- Lets an M5 countersunk screw hold a 5 mm plastic body shell to metal outside it, without the screw squeezing the plastic.
- The shell has a 12 mm hole. The metal lies flat against its outer face.
- Inside the shell comes a 5 mm foam liner and then the wearer, so nothing may press through.
- Sideways load at one screw: about 290 N, from 60 N·m over a row 206 mm long.
- The shell must not pull off over the part.
- Twenty a year.

Plastic creeps under a screw head, so the clamp force has to run metal to metal. The bush stands on the outer metal and the screw presses on the bush alone.

Its body is 11.9 mm in diameter, an easy fit in the 12 mm hole, and 5 mm long like the shell. A flange of 16 mm, 1 mm thick, overlaps the hole's edge by 2 mm all round and keeps the shell on. Only that flange stands inside, where the foam covers it. The screw's head sinks flush into an 11.2 mm countersink, which leaves just over 3 mm of plain 5.5 mm bore below.

The plastic sees 290 / (11.9 × 5) = 5 MPa, low enough for a shell that is worn for hours. It is turned from 6061-T6 with body and bore in one chucking, parted off, then countersunk from the flange side.

The model, in CadQuery:

```python
"""Large shell bush."""

import cadquery as cq

CLEAR = {3: 3.4, 4: 4.5, 5: 5.5, 6: 6.6}
COUNTERSINK_D = {4: 9, 5: 11.2}
SHELL_HOLE, SHELL_BUSH_L, SHELL_FLANGE, SHELL_FLANGE_T = 12, 5, 16, 1  # under the corset's liner


def spin(profile):
    """Revolves (radius, z) corners about Z."""
    return cq.Workplane("XZ").polyline(profile).close().revolve(360, (0, 0), (0, 1))


SHELL_BUSH_H = SHELL_BUSH_L + SHELL_FLANGE_T
SHELL_BUSH_PROFILE = [(SHELL_HOLE / 2 - 0.35, 0), (SHELL_HOLE / 2 - 0.05, 0.3), (SHELL_HOLE / 2 - 0.05, SHELL_BUSH_L), (SHELL_FLANGE / 2, SHELL_BUSH_L),
                      (SHELL_FLANGE / 2, SHELL_BUSH_H - 0.5), (SHELL_FLANGE / 2 - 0.5, SHELL_BUSH_H)]
d = 5

result = spin([(CLEAR[d] / 2, 0), *SHELL_BUSH_PROFILE, (COUNTERSINK_D[d] / 2, SHELL_BUSH_H), (CLEAR[d] / 2, SHELL_BUSH_H - (COUNTERSINK_D[d] - CLEAR[d]) / 2)])
```
